Two small radio units ride on a robot, and each needs something to hold it to bare aluminium sheet. One is an 8 g receiver on the deck; the main part of its flat underside is 29 x 23 mm. The other is a 3 g remote receiver on a 51 mm wide strap, with an underside of 25 x 21 mm. Neither case has screw holes or ears, and no holes may be added to the sheet for them.

Use one design for both places, and keep it out of sight under the smaller unit. Transport can bring jolts of 5 g from any side. The robot works in dry conditions, indoors and outdoors. Quantity: 300 a year, two to a robot.

With no ears on the cases and no holes allowed, adhesive is the simple way. The pad is double-sided foam tape, 1 mm thick, cut to shape.

The smaller case sets the size. At 22 x 18 mm the pad stays 1.5 mm inside its 25 x 21 mm underside all round, and the same pad fits under the larger receiver. One cut piece therefore serves both places.

The load is slight: 8 g at 5 g is 0.4 N, on about 390 mm² of adhesive, or 1 kPa. The corners are rounded to 2 mm, which leaves no sharp tip to start peeling.

The model, in FreeCAD:

```python
"""Radio pad."""

import FreeCAD as App
import Part
from FreeCAD import Vector

PAD_CORNER = 2
RADIO_PAD = (22, 18, 1)  # double-sided foam tape


def pad(length, width, thickness):
    box = Part.makeBox(length, width, thickness, Vector(-length / 2, -width / 2, 0))
    corners = [
        e for e in box.Edges
        if e.BoundBox.ZLength > thickness / 2
    ]
    return box.makeFillet(PAD_CORNER, corners)


result = pad(*RADIO_PAD)
Part.show(result)
```
